In a toy quadcopter's gear case, this upright shaft carries a moulded gear and, above it, the propeller. Heights z are from the ground, in mm.

- Two ball bearings, bore 2: z = 25 to 27.5 and z = 37 to 39.5.
- Gear hub: bore 2.06, from z = 28.55 to 36.7, fitted from the top. A 0.3 washer lies between it and the upper bearing.
- The propeller pulls up with 0.6 N. That pull must reach the upper bearing through the gear's hub.
- Torque up to 20 mN m, from gear to propeller.
- Propeller: blind bore 2.04 that rests on the shaft's end at z = 47, with a flat 0.72 from the axis above about z = 44.3. A 1.2 screw enters from the flat's side at z = 45.2, and its point stops 0.2 from the axis.
- Indoor and dry outdoor use.
- 400,000 a year.

Thrust has to get into the gear's hub from below, so the shaft needs a shoulder under it. At 400,000 a year I head that flange from 2 mm stainless wire; turning the whole shaft down from 3 mm bar would waste most of the metal. The flange, 2.9 x 0.8 mm, takes only 1.7 mm of wire length.

It sits at z = 27.75, which leaves 0.25 mm above the lower bearing, so the two bearings never pinch the shaft.

A knurl 2.1 mm across grips the gear's 2.06 mm bore and carries the torque. The shaft above it stays at 2.0 mm, so the gear slides freely until it reaches the knurl. The journals are ground for the bearings.

At the top, a flat 0.7 mm from the axis turns the propeller. A drilled dimple, 0.8 mm wide and 0.55 deep, takes the screw's point and holds the propeller down. A cross hole would cut right through a 2 mm shaft; the dimple leaves more than half of it.

CAD program (FreeCAD, mm):

```python
"""Rotor shaft. The main gear is pressed over the knurl on to the flange, which takes the thrust. The flat clocks the propeller, whose screw enters the dimple."""

import math
import FreeCAD as App
import Part
from FreeCAD import Vector

BEARING_BORE = 2
BEARING_WIDTH = 2.5
LOWER_BEARING = 25
END_FLOAT, LOWER_SEAT_TOP = 0.25, LOWER_BEARING + BEARING_WIDTH
SHAFT_D, SHAFT_BOTTOM, SHAFT_TOP, SHAFT_CHAMFER = BEARING_BORE, 23.5, 47, 0.3
FLANGE_D, FLANGE_BOTTOM, FLANGE_HEIGHT = 2.9, LOWER_SEAT_TOP + END_FLOAT, 0.8
HUB_BOTTOM = FLANGE_BOTTOM + FLANGE_HEIGHT
KNURL_D, KNURL_TOP = 2.1, 35.5  # the main gear's seat; the diameter over the knurl's crests, drawn plain
SHAFT_FLAT, FLAT_BOTTOM, DIMPLE_D, DIMPLE_DEPTH = 0.7, 43.8, 0.8, 0.55  # the flat lies this far from the axis
CROSS_SCREW_Z = 45.2


def slope(degrees):
    return math.tan(math.radians(degrees))


def turned(profile):
    """Revolves (r, z) points about the vertical."""
    points = [Vector(r, 0, z) for r, z in profile]
    section = Part.Face(Part.makePolygon(points + points[:1]))
    return section.revolve(Vector(0, 0, 0), Vector(0, 0, 1), 360)


def block(xs, ys, zs):
    return Part.makeBox(xs[1] - xs[0], ys[1] - ys[0], zs[1] - zs[0], Vector(xs[0], ys[0], zs[0]))


SHAFT_PROFILE = [
    (0, SHAFT_BOTTOM),
    (SHAFT_D / 2 - SHAFT_CHAMFER, SHAFT_BOTTOM),
    (SHAFT_D / 2, SHAFT_BOTTOM + SHAFT_CHAMFER),
    (SHAFT_D / 2, FLANGE_BOTTOM),
    (FLANGE_D / 2, FLANGE_BOTTOM),
    (FLANGE_D / 2, HUB_BOTTOM),
    (KNURL_D / 2, HUB_BOTTOM),
    (KNURL_D / 2, KNURL_TOP),
    (SHAFT_D / 2, KNURL_TOP + SHAFT_CHAMFER),
    (SHAFT_D / 2, SHAFT_TOP - SHAFT_CHAMFER),
    (SHAFT_D / 2 - SHAFT_CHAMFER, SHAFT_TOP),
    (0, SHAFT_TOP),
]

r, apex = DIMPLE_D / 2, DIMPLE_DEPTH - SHAFT_FLAT
shaft = turned(SHAFT_PROFILE)
shaft = shaft.cut(block((-SHAFT_D, SHAFT_D), (-SHAFT_D, -SHAFT_FLAT), (FLAT_BOTTOM, SHAFT_TOP)))
dimple = Part.Face(Part.makePolygon([
    Vector(0, -SHAFT_D, CROSS_SCREW_Z),
    Vector(r, -SHAFT_D, CROSS_SCREW_Z),
    Vector(r, apex - r / slope(59), CROSS_SCREW_Z),
    Vector(0, apex, CROSS_SCREW_Z),
    Vector(0, -SHAFT_D, CROSS_SCREW_Z),
])).revolve(Vector(0, 0, CROSS_SCREW_Z), Vector(0, 1, 0), 360)
shaft = shaft.cut(dimple)

result = shaft
Part.show(result)
```
